- Clamps the end of a corrugated coolant hose on to a threaded fitting.
- Datum: the fitting's rim, positive towards the fitting.
- The fitting has an M25 x 1 outside thread, usable from 1.7 to 8.5 mm.
- Behind the rim, from 0 to -1.21 mm, lies a split retainer of 23.8 mm outside diameter. The nut must push it on to the rim and keep its halves from leaving.
- The hose, 21.7 mm over its crests, passes out through the back; the nut must slide along it.
- Tightened to 20 Nm with an open spanner, with anti-seize paste, which gives about 6 kN of preload.
- The next nut sits on a parallel axis 55 mm away.
- Dry side of the joint, indoors, 5 to 70 °C.
- 8,000 a year.

A spanner-tightened nut in thousands a year is a turning job from hexagon bar. It stays dry, so 304 will do.

The back lip has a 22.1 mm bore, 0.2 mm a side over the hose. It bears on the retainer from there out to 23.8 mm, 61 mm², so 6 kN gives about 100 MPa. Ahead of the lip the bore is 24 mm, which shuts the retainer halves in with 0.1 mm a side.

The M25 x 1 thread is 9.5 mm long and covers all of the fitting's thread, nearly seven pitches. On 28 mm bar it leaves only 1.5 mm of wall at the flats, and an open spanner could squeeze that oval. So the lip is made 6 mm long, with 2.95 mm of wall, to keep the nut round. That brings the length to 17 mm. The corners are turned to 31.5 mm and chamfered.

CAD program (CadQuery, mm):

```python
"""Hose nut. z = 0 is its back face, 7.21 mm behind the fitting's rim; z rises towards the fitting."""

import math

import cadquery as cq

EDGE = 0.3
NUT_AF, NUT_CORNERS, NUT_L, HEX_CHAMFER = 28, 31.5, 17, 2
THREAD_PITCH = 1
HOSE_THREAD = 25
NUT_LIP, NUT_LIP_BORE, NUT_THREAD_L = 6, 22.1, 9.5  # the long lip keeps the nut round under the spanner

minor = HOSE_THREAD - THREAD_PITCH

# Diameters and heights
NUT_OUTSIDE = [
    (NUT_CORNERS - 2 * HEX_CHAMFER, 0),
    (NUT_CORNERS, HEX_CHAMFER),
    (NUT_CORNERS, NUT_L - HEX_CHAMFER),
    (NUT_CORNERS - 2 * HEX_CHAMFER, NUT_L),
]
NUT_INSIDE = [
    (NUT_LIP_BORE + 2 * EDGE, 0),
    (NUT_LIP_BORE, EDGE),
    (NUT_LIP_BORE, NUT_LIP),
    (minor, NUT_LIP),
    (minor, NUT_L - NUT_THREAD_L),
    (HOSE_THREAD, NUT_L - NUT_THREAD_L),
    (HOSE_THREAD, NUT_L - EDGE),
    (HOSE_THREAD + 2 * EDGE, NUT_L),
]

turned = (
    cq.Workplane("XZ")
    .polyline([(d / 2, z) for d, z in NUT_OUTSIDE + NUT_INSIDE[::-1]])
    .close()
    .revolve(360, (0, 0), (0, 1))
)

hexagon = cq.Workplane("XY").polygon(6, NUT_AF / math.cos(math.pi / 6)).extrude(NUT_L)

nut = turned.intersect(hexagon)

result = nut
```
